Four of these hold a swing's canopy cloth to its end frames, and the owner has to open and close them by hand from below, without tools. Each sits at the middle of a straight run of 22 mm steel tube, 274 mm long, with bends at both ends; the roof cloth passes 0.5 mm above the tube, and its tension pulls the piece inward, square to the tube. Sun and rain reach it all summer, and 80,000 are used a year.

The piece has to wrap a tube and come off by hand, so it is a cloth strap closed with hook-and-loop tape. It is cut from 0.5 mm polyester, which fits the gap between tube and roof.

The strap is 200 mm wide along the tube. That spreads the pull and leaves 37 mm to the bend at either end, so the cloth lies on straight tube without puckering.

Its length of about 160 mm has three jobs. A 65 mm tab is sewn to the underside of the roof. The middle passes over the tube and 225 degrees round it. The last 25 mm folds back flat under the tab, where the tape closes it.

Tab and end lie parallel to the roof's pull, but the strap comes up to the end from the tube at 45 degrees. Of the pull in that stretch, 0.71 loads the tape in shear, where it holds well, and as much pulls it open at the fold, where it can start to peel. Friction round the tube keeps part of the roof's pull off the tape; whether the rest can peel it in a wind has to be tried on a stretched roof. The owner opens it by peeling the end down. The blank is a plain rectangle, die-cut from stacked cloth.

The model, in FreeCAD:

```python
"""Canopy loop."""

from math import cos, radians, sin

import FreeCAD as App
import Part
from FreeCAD import Vector


def polar(length, angle, centre=Vector(0, 0, 0)):
    return centre + Vector(length * cos(radians(angle)), length * sin(radians(angle)), 0)


def line(start, end):
    return Part.LineSegment(start, end).toShape()


def arc(start, middle, end):
    return Part.Arc(start, middle, end).toShape()


CLOTH, TAPE = 0.5, 1.5  # polyester cloth; hook-and-loop tape, closed
LAP_STEP = TAPE + CLOTH
ARCH = (22, 1.2)
LOOP_L, LOOP_TAB, LOOP_LAP, LOOP_ANGLE, LOOP_FOLD = 200, 65, 25, 45, 5  # flaps that close round the arch with hook-and-loop
LOOP_R = (ARCH[0] + CLOTH) / 2
LOOP_SLANT = (LOOP_R - LAP_STEP - LOOP_FOLD + (LOOP_R + LOOP_FOLD) * cos(radians(LOOP_ANGLE))) / sin(radians(LOOP_ANGLE))

width = LOOP_L

outer, inner = LOOP_R + CLOTH / 2, LOOP_R - CLOTH / 2  # round the arch
fold_in, fold_out = LOOP_FOLD - CLOTH / 2, LOOP_FOLD + CLOTH / 2
wrap_mid, wrap_end = -LOOP_ANGLE / 2, -90 - LOOP_ANGLE
fold_start, fold_mid = 90 - LOOP_ANGLE, 90 - LOOP_ANGLE / 2
fold = polar(LOOP_SLANT, 180 - LOOP_ANGLE, polar(LOOP_R + LOOP_FOLD, wrap_end))  # centre of the fold

tab_out, tab_in = Vector(-LOOP_TAB, outer, 0), Vector(-LOOP_TAB, inner, 0)
top_out, top_in = Vector(0, outer, 0), Vector(0, inner, 0)
wrap_out, wrap_in = polar(outer, wrap_end), polar(inner, wrap_end)
slant_in, slant_out = polar(fold_in, fold_start, fold), polar(fold_out, fold_start, fold)
lap_in, lap_out = polar(fold_in, 90, fold), polar(fold_out, 90, fold)
lap = Vector(-LOOP_LAP, 0, 0)

profile = Part.Wire([
    line(tab_out, top_out),
    arc(top_out, polar(outer, wrap_mid), wrap_out),
    line(wrap_out, slant_in),
    arc(slant_in, polar(fold_in, fold_mid, fold), lap_in),
    line(lap_in, lap_in + lap),
    line(lap_in + lap, lap_out + lap),
    line(lap_out + lap, lap_out),
    arc(lap_out, polar(fold_out, fold_mid, fold), slant_out),
    line(slant_out, wrap_in),
    arc(wrap_in, polar(inner, wrap_mid), top_in),
    line(top_in, tab_in),
    line(tab_in, tab_out),
])
profile.translate(Vector(0, 0, -width / 2))

result = Part.Face(profile).extrude(Vector(0, 0, width))
Part.show(result)
```
